You are designing the last wheel before the reducer of the wrist's bend axis. Measure outward from the wrist's middle plane, along the wheel's axis.

It drives a 20 mm shaft that ends at 159 mm, through a 6 mm key 36 mm long. An idler of 64 teeth, module 2, meets it 160 mm from its axis; the idler's teeth run from 137 to 149 mm. Below lies another wheel, 196 mm across, whose outer face is at 134 mm. That wheel turns separately and is steadied by a ball bearing, 35 by 47 by 7 mm, at 127 to 134 mm, which this part must carry. A sleeve ends at 120 mm. The cover leaves room to 167 mm and to a radius of 105 mm.

Peak torque is 69 N m at up to 920 rpm, in oil. Weight counts; 300 yearly.

An idler of 64 teeth at 160 mm and module 2 leaves 96 teeth here, 196 mm over the tips, which fits the cover. It is made from 16MnCr5: turned, hobbed, case-hardened and ground.

The hub is long, from 121 to 158 mm, because of the key. 69 N m at a 10 mm radius is 6,900 N. On the 36 mm key that bears 92 MPa; a 20 mm key would see about 200.

The hub's inner end does a second job. Turned to just under 35 mm, it is the journal for the other wheel's bearing. A 40 mm shoulder then keeps that bearing off the teeth, with 3 mm between the two wheels.

A recess 8 mm deep, from 40 to 174 mm in diameter, leaves a 4 mm web and a rim 6.5 mm thick under the teeth. The bore has 0.04 mm for bonding compound, so the key adds no play.

The model, in build123d:

```python
"""Bend input gear."""

import math
from collections import namedtuple
from build123d import *

PRESS = 0.02
BOND = 0.04
NIP = 1  # the hub ends this far short of the shaft's end
LEAD_IN = 0.5
STOCK = 4
PITCH = {3: 0.5, 4: 0.7, 5: 0.8, 6: 1, 8: 1.25, 10: 1.5, 12: 1.75, 16: 2, 20: 2.5, 24: 3}
KEY = 6
LONG_KEY = 36
KEYWAY_RISE = {6: 2.8, 10: 3.3}
Gear = namedtuple("Gear", "module teeth start width backlash", defaults=(0.06,))  # each wheel of a pair gives this backlash
GEAR_WIDTH = 12
GEAR_HUB = 23
GEAR_WEB = 4
GEAR_RIM = 6.5
ELBOW_WHEEL, CROSS_PINION, MIDDLE_WHEEL, WRIST_WHEEL = (Gear(2, teeth, 0, GEAR_WIDTH) for teeth in (76, 40, 64, 96))
MITRE_BACK = 50
SPIN_PLANE, BEND_PLANE = 122, 137
ROD_D = 20
END_FLOAT = 0.3
Bearing = namedtuple("Bearing", "bore race outside width")
B6907 = Bearing(35, 42, 55, 10)
B61807 = Bearing(35, 38.5, 47, 7)


def polar(r, angle):
    return r * math.cos(math.radians(angle)), r * math.sin(math.radians(angle))


def tan(angle):
    return math.tan(math.radians(angle))


def corners(x, y, about=(0, 0)):
    return [(about[0] + a * x, about[1] + b * y) for a, b in ((1, 1), (-1, 1), (-1, -1), (1, -1))]


def facing(way, x=0.0, y=0.0, z=0.0):
    """The plane through a point that looks along "+X", "-Y" and so on."""
    normal = [(1 if way[0] == "+" else -1) * (axis == way[1]) for axis in "XYZ"]
    return Plane((x, y, z), x_dir=(0, 1, 0) if way[1] == "X" else (1, 0, 0), z_dir=normal)


def outline(points, radius=0):
    """A polygon with rounded corners; a third number gives a corner its own radius."""
    with BuildSketch() as sketch:
        anticlockwise = sum(a[0] * b[1] - b[0] * a[1] for a, b in zip(points, points[1:] + points[:1])) > 0
        Polygon(*[p[:2] for p in (points if anticlockwise else points[::-1])], align=None)
        for p in points:
            if r := (p[2] if len(p) > 2 else radius):
                fillet(sketch.vertices().sort_by_distance((*p[:2], 0))[0], r)
    return sketch.face()


def oblong(w, h, radius=0, about=(0, 0)):
    return outline(corners(w / 2, h / 2, about), radius)


def disc(d, about=(0, 0)):
    return Face(Wire.make_circle(d / 2, Plane(origin=about)))


def slab(face, height, plane=Plane.XY, mode=Mode.ADD):
    extrude(plane * face, height, dir=plane.z_dir, mode=mode)


def spun(points, plane=Plane.XY, mode=Mode.ADD):
    """Revolves a section of (radius, height) points about the plane's normal."""
    revolve(plane * (Plane.XZ * outline(points)), Axis(plane.origin, plane.z_dir), mode=mode)


CONE = -1


class Round(namedtuple("Round", "start outside inside edge", defaults=((), LEAD_IN))):
    """A turned shape: from its start, steps of (diameter, up to z), outside and inside; a CONE runs from one neighbour to the other. Every outer corner has a lead-in."""

    def side(self, steps, sign):
        points, z = [], self.start
        for k, (d, to) in enumerate(steps):
            for level, other, way in ((z, k - 1, 1), (to, k + 1, -1)) * (d != CONE):
                proud = d and self.edge and (not 0 <= other < len(steps) or steps[other][0] != CONE and sign * (d - steps[other][0]) > 2.5 * self.edge)
                points += [(d / 2 - sign * self.edge, level), (d / 2, level + way * self.edge)][::way] if proud else [(d / 2, level)]
            z = to
        return points

    end = property(lambda self: self.outside[-1][1])
    skin = property(lambda self: self.side(self.outside, 1))
    hollow = property(lambda self: self.side(self.inside or [(0, self.end)], -1))


def turned(shape, plane=Plane.XY, mode=Mode.ADD):
    spun([p for p in shape.skin + shape.hollow[::-1] if p[0] or any(q[0] and q[1] == p[1] for q in shape.skin + shape.hollow)], plane, mode)


Flat = namedtuple("Flat", "plane face stock hole", defaults=(STOCK, 0))
Seat = namedtuple("Seat", "plane d depth cored fit", defaults=(0, True))
Stud = namedtuple("Stud", "plane d depth clear")  # a round that is left standing, on a floor as wide as clear
Recess = namedtuple("Recess", "plane inner outer depth")  # a ring-shaped pocket that leaves a web between a hub and a rim


def drill_depth(holes):
    return holes.depth + (0 if holes.through else 3 * PITCH[holes.thread] if holes.thread else 2 * holes.reamed)


def places(holes, lift=0.0):
    return [holes.plane.location * Pos(x, y, lift) for x, y in holes.points]


def hole_cutter(holes):
    r, deep = holes.d / 2 - 0.03 * holes.reamed, drill_depth(holes)
    wide = (holes.thread or holes.d) / 2
    mouth = [(0, holes.spot[1]), (holes.spot[0] / 2, holes.spot[1]), (holes.spot[0] / 2, 0), (wide, 0)] if holes.spot else [(0, 1), (wide, 1)]
    floor = [(wide, -deep - 1), (0, -deep - 1)] if holes.through else [(wide, -holes.depth), (r, -holes.depth), (r, -deep), (0, -deep - r * tan(31))]
    with BuildPart() as cutter:
        spun(list(dict.fromkeys(mouth + floor))[::-1])
    return cutter.solid()


def machine(*features):
    """Faces and seats in the order given, then all holes."""
    drilled = []
    for f in features:
        if isinstance(f, Flat):
            slab(Face(f.face.outer_wire().offset_2d(3)), f.stock + 1, f.plane, Mode.SUBTRACT)
        elif isinstance(f, Seat):
            r = f.d / 2
            spun([(0, -f.depth), (r, -f.depth), *([(r, -LEAD_IN), (r + LEAD_IN, 0)] if f.fit else [(r, 0)]), (0, 0)], f.plane, Mode.SUBTRACT)
        elif isinstance(f, Stud):
            r = f.d / 2
            spun([(r, -f.depth), (f.clear / 2, -f.depth), (f.clear / 2, 1), (r - LEAD_IN - 1, 1), (r, -LEAD_IN)], f.plane, Mode.SUBTRACT)
        elif isinstance(f, Recess):
            slab(disc(f.outer) - disc(f.inner), -f.depth, f.plane, Mode.SUBTRACT)
        else:
            cutter = hole_cutter(f)
            drilled += [place * cutter for place in places(f)]
    if drilled:
        add(drilled, mode=Mode.SUBTRACT)


def tooth_flank(module, teeth, backlash):
    """(radius, half the tooth's angle) from root to tip of a 20 degree involute."""
    pitch = module * teeth / 2
    base, root, tip = pitch * math.cos(math.radians(20)), pitch - 1.25 * module, pitch + module
    involute = lambda r: math.tan(a := math.acos(min(base / r, 1))) - a
    half = (math.pi * module / 2 - backlash) / (2 * pitch) + involute(pitch)
    return [(r, math.degrees(half - involute(r))) for r in (root, max(root, base), pitch, tip)]


def tooth_outline(flank, teeth):
    (root, foot), (low, _), (pitch, middle), (tip, land) = flank
    step, edges = 360 / teeth, []
    for at in (k * step for k in range(teeth)):
        rise, fall = ([polar(r, at + side * half) for r, half in ((root, foot), (low, foot), (pitch, middle), (tip, land))] for side in (-1, 1))
        edges += [Edge.make_line(*rise[:2])] if low > root else []
        edges += [Edge.make_three_point_arc(*rise[1:]), Edge.make_line(rise[3], fall[3]), Edge.make_three_point_arc(*fall[:0:-1])]
        edges += [Edge.make_line(fall[1], fall[0])] if low > root else []
        edges.append(Edge.make_line(fall[0], polar(root, at + step - foot)))
    return Wire(edges)


def tip_d(gear):
    return gear.module * (gear.teeth + 2)


def rim_bore(gear):
    return tip_d(gear) - 4.5 * gear.module - 2 * GEAR_RIM


def gear_recess(gear, hub):
    """A large wheel is a rim on a thin web"""
    return Recess(facing("+Z", z=gear.start + gear.width), hub, rim_bore(gear), gear.width - GEAR_WEB)


SLEEVE_BEARINGS = (MITRE_BACK, 87)
SLEEVE_HUB = SLEEVE_BEARINGS[1] + B6907.width
THROUGH_HUB = SLEEVE_HUB + GEAR_HUB + 1
THROUGH_SHAFT = Round(-139, [(ROD_D, THROUGH_HUB + LONG_KEY + 2)])
SPIN_TOP, BEND_TOP = SPIN_PLANE + GEAR_WIDTH, BEND_PLANE + GEAR_WIDTH
BEND_CROSS_TEETH, IDLER_TEETH, BEND_WHEEL_TEETH = (gear._replace(start=BEND_PLANE) for gear in (CROSS_PINION, MIDDLE_WHEEL, WRIST_WHEEL))
BEND_WHEEL_BLANK = Round(THROUGH_HUB, [(B61807.bore - PRESS, SPIN_TOP + END_FLOAT), (40, BEND_PLANE), (tip_d(WRIST_WHEEL), BEND_TOP), (36, THROUGH_SHAFT.end - NIP)], [(ROD_D + BOND, THROUGH_SHAFT.end - NIP)])
BEND_WHEEL_RECESS = gear_recess(BEND_WHEEL_TEETH, 40)
blank = BEND_WHEEL_BLANK
gear = BEND_WHEEL_TEETH
key = KEY
features = [BEND_WHEEL_RECESS]

web = tip_d(gear) - 5 * gear.module
with BuildPart() as part:
    turned(blank._replace(outside=[(min(d, web), z) for d, z in blank.outside]))
    if key:
        top = min(blank.inside)[0] / 2 + KEYWAY_RISE[key]
        slab(oblong(top, key, about=(top / 2, 0)), blank.end - blank.start, Plane.XY.offset(blank.start), Mode.SUBTRACT)
    machine(*features)
    slab(Face(tooth_outline(tooth_flank(gear.module, gear.teeth, gear.backlash), gear.teeth), [Wire.make_circle(web / 2 - 1.5)]), gear.width, Plane.XY.offset(gear.start))

result = part.part
```
